- One of two brackets, 625 apart in height, on which a 10 kg screen terminal swings open for service.
- Datum: the hinge pin's axis and the bracket's top face.
- Wall: thin sheet, 79.4 from the axis, with M4 studs 44.5 and 65.5 inboard of it, 24 below the top.
- An upright 25 mm square steel tube joins both brackets. It stands 11.5 to 36.5 inboard and 4 to 29 off the wall, and takes the bending that the wall can't.
- Pin: 6 m6 × 14, fixed in the bracket; the terminal rests above it on a washer.
- The terminal's side sheet runs 7 outboard of the axis and 24 past it towards the wall. The bracket must let it swing 90° freely, then stop it; a wire rope on the terminal already checks it at 87°.
- Load on one bracket: 200 N down at the pin.
- Sheltered, damp air. 300 a year.

The terminal's side sheet passes outside the pin and sweeps inwards as it opens, so a straight arm from the wall would block it. The bracket is therefore a goose neck: it leaves the wall inboard, then turns outwards to the pin. At 90° the side sheet lies along the neck's edge, 7 mm from the axis, and that edge is the stop behind the rope.

The bracket's edge round the pin, from the outboard side round to the neck, stands 6 mm from the axis, which leaves the side sheet 1 mm. An edge at 6.95 mm would leave it only 0.05 mm. A powder coat of 0.06 to 0.1 mm fills that, so the terminal would rub all the way. With 1 mm the sheet swings freely past 90° and stops at about 92°.

Welding to a steel tube calls for steel: S235 plate, 4 mm, laser cut, with one 34 mm flange folded down on the wall. The neck is narrowest near the pin, at 18 mm. There 200 N × 32 mm over 48 mm³ gives about 133 MPa, well under the steel's 235.

The stud holes are 5.5 mm for M4, because welding pulls the two brackets about. For the same reason the pin's hole is reamed after welding, to 5.98 mm, so that it grips the pin. The bracket is powder coated with the tube, with the pin's seat masked.

CAD program (build123d, mm):

```python
"""Terminal hinge. A goose neck under z = 0: the shell's side swings round it, and stops on its edge.
The pin's axis stands at x = 391.5, y = -290; x runs outboard, and y towards the wall."""

import math
from build123d import *

CUT = Mode.SUBTRACT
HALF = 400  # x of the side sheet's outer face
TERMINAL_T = 1.5
TERMINAL_PIVOT = Vector(391.5, -290)
TERMINAL_PIN = (6, 14)
T = 1.2  # the wall's sheet
FIRST_WALL = -210
PLATE = 4


def outline(*points):
    """A sketch face through corners (u, v) or (u, v, radius)."""
    corners, runs = [Vector(*p[:2]) for p in points], []
    for k, p in enumerate(points):
        here, r = corners[k], p[2] if len(p) > 2 else 0
        a, b = (corners[k - 1] - here).normalized(), (corners[(k + 1) % len(points)] - here).normalized()
        half = math.radians(a.get_angle(b)) / 2
        runs.append((here + a * r / math.tan(half), here + (a + b).normalized() * (r / math.sin(half) - r), here + b * r / math.tan(half)) if r else (here,))
    edges = []
    for run, after in zip(runs, runs[1:] + runs[:1]):
        edges += [Edge.make_three_point_arc(*run)] if len(run) > 1 else []
        edges += [Edge.make_line(run[-1], after[0])] if (run[-1] - after[0]).length > 1e-6 else []
    face = Face(Wire(edges))
    return face if face.normal_at().Z > 0 else -face


def beside(points, gap):
    """The line through points, moved to its left by gap; radii follow."""
    ways = [(Vector(*b[:2]) - Vector(*a[:2])).normalized() for a, b in zip(points, points[1:])]
    moved = []
    for p, a, b in zip(points, ways[:1] + ways, ways + ways[-1:]):
        out = Vector(-a.Y - b.Y, a.X + b.X) * (gap / (1 + a.dot(b)))
        moved.append((p[0] + out.X, p[1] + out.Y, p[2] - gap * math.copysign(1, a.cross(b).Z) if len(p) > 2 and p[2] else 0))
    return moved


def bent(points, t, r=None):
    """The section of a sheet t thick that lies left of the line through points, with inside bend radius r."""
    line = [points[0]]
    for a, p, b in zip(points, points[1:], points[2:]):
        left = (p[0] - a[0]) * (b[1] - p[1]) > (p[1] - a[1]) * (b[0] - p[0])
        line.append((*p, (r or t) + t * left))
    line.append(points[-1])
    return outline(*line, *beside(line, t)[::-1])


def along_x(face, x0, x1, mode=Mode.ADD):
    """Extrudes a sketch in (y, z)."""
    extrude(Plane.YZ.offset(x0) * face, x1 - x0, dir=(1, 0, 0), mode=mode)


def along_z(face, z0, z1, mode=Mode.ADD):
    """Extrudes a sketch in (x, y)."""
    extrude(Plane.XY.offset(z0) * face, z1 - z0, dir=(0, 0, 1), mode=mode)


def studs(d, way, length, places, mode=Mode.ADD):
    add([Solid.make_cylinder(d / 2, length, Plane(p, z_dir=way)) for p in places], mode=mode)


def holes(d, way, depth, places):
    studs(d, way, depth, places, CUT)


Y = Vector(0, 1, 0)
Z = Vector(0, 0, 1)
CLEAR = {3: 3.4, 4: 4.5, 5: 5.5, 6: 6.6, 8: 9, 10: 10.5}  # holes for screws
PIN_PRESS = 0.02  # a hole that grips an ISO 2338 m6 pin is reamed this much under it
REAR_WALL_FACE = FIRST_WALL - T / 2
HINGE_FOOT_X = (318, 355)
HINGE_FOOT_DROP = 34
HINGE_STUDS = [(x, 10 - HINGE_FOOT_DROP) for x in (326, 347)]  # x, and z from the bracket's top

(x0, x1), (x, y, _) = HINGE_FOOT_X, TERMINAL_PIVOT
eye, wall = HALF - TERMINAL_T - x - 1, REAR_WALL_FACE  # the edge round the pin clears the side sheet by 1, so that their coats don't rub
with BuildPart() as hinge:
    along_z(outline((x0, wall - 12), (x0 + 12, y - 12, 20), (x - 18, y - 12, 20), (x + eye, y - eye, 6), (x + eye, y + eye, eye), (x - 32, y + eye, 4), (x1, wall - 40), (x1, wall - 12)), -PLATE, 0)
    along_x(bent([(wall, -HINGE_FOOT_DROP), (wall, 0), (wall - 14, 0)], PLATE), x0, x1)
    holes(TERMINAL_PIN[0] - PIN_PRESS, -Z, PLATE, [TERMINAL_PIVOT])
    holes(CLEAR[5], -Y, PLATE, [(u, wall, v) for u, v in HINGE_STUDS])  # a size up, for the pull of the welds

result = hinge.part
```
